- End plate of a camera drum; it carries the servo that tilts the drum.
- Centre: the servo's output axis, which is also the drum's axis.
- Drum: 76 mm outside, 67 mm long, with four screw bosses 34.8 mm from the centre at 45, 135, 225 and 315 degrees, for 2.2 mm screws.
- Servo: body 12.2 x 22.8 mm, its middle 5.9 mm below the output axis. Two M2 screws lie on the same line, 28 mm apart. The tabs bear on the inner face, and the body passes through.
- A fixed, hollow cheek faces the drum's end. Its rim stands 2 mm off, and the room inside is 76.4 mm across, for the servo's output and the screws' heads.
- Torque: 0.18 N m at most; the drum weighs 61 g and sees about 17 g of shock at landing.
- Keep it light. 100 a year.

This is a flat plate with holes, so it is routed from sheet. Phenolic laminate is stiff and doesn't creep under the servo's screws as printed nylon would. At 1.5 mm thick it leaves 0.5 mm to the fixed cheek's rim, and the screws' heads turn inside that rim.

The disc is 79 mm across and stands 1.5 mm proud of the drum. An 8 mm rim holds the four drum screws in 2.4 mm holes, with at least 2 mm of material round each.

A bar 19 mm wide crosses the disc and carries the servo; the areas beside it are open to save mass, with 2 mm corner radii. The servo's window is 12.5 x 23.1 mm, which gives 0.15 mm of play on each side and leaves 3.25 mm of bar beside it.

At full torque the two servo screws, 28 mm apart, carry 0.18/0.028 = 6.4 N each. This acts across the line of the screws, where 8.3 mm of laminate lies between hole and bar's edge, and is little for it. The landing shock can act along that line, on the 1.25 mm between hole and window: 0.061 x 17 x 9.81 = 10 N. Even if one hole took it all, the shear would be 10/(2 x 1.25 x 1.5) = 2.7 N/mm2, which is little too.

The model, in CadQuery:

```python
"""Servo disc."""

from math import cos, radians, sin, sqrt
import cadquery as cq

M2_CLEAR = 2.4
DRUM_SCREW_R = 34.8
DRUM_SCREWS = (45, 135, 225, 315)
DISC_D = 79
DISC_T = 1.5
DISC_WINDOW_D = 63
DISC_BAR = 19
DISC_FILLET = 2
SERVO_L = 22.8
SERVO_W = 12.2
SERVO_OFFSET = 5.9
SERVO_SCREWS = 28
SERVO_PLAY = 0.3


def drum_screws():
    return [(DRUM_SCREW_R * cos(radians(a)), DRUM_SCREW_R * sin(radians(a))) for a in DRUM_SCREWS]


def servo_screws():
    return [(0, -SERVO_OFFSET + side * SERVO_SCREWS / 2) for side in (-1, 1)]


def disc_window():
    r = DISC_WINDOW_D / 2
    x = DISC_BAR / 2
    y = sqrt(r**2 - x**2)
    return (
        cq.Workplane("XY")
        .moveTo(x, -y)
        .threePointArc((r, 0), (x, y))
        .close()
        .extrude(DISC_T)
        .edges("|Z")
        .fillet(DISC_FILLET)
    )


def servo_window():
    return (
        cq.Workplane("XY")
        .center(0, -SERVO_OFFSET)
        .rect(SERVO_W + SERVO_PLAY, SERVO_L + SERVO_PLAY)
        .extrude(DISC_T)
        .edges("|Z")
        .fillet(1.2)
    )


window = disc_window()
holes = drum_screws() + servo_screws()

result = (
    cq.Workplane("XY")
    .circle(DISC_D / 2)
    .extrude(DISC_T)
    .cut(window)
    .cut(window.mirror("YZ"))
    .cut(servo_window())
    .faces(">Z")
    .workplane(origin=(0, 0, 0))
    .pushPoints(holes)
    .hole(M2_CLEAR)
)
```
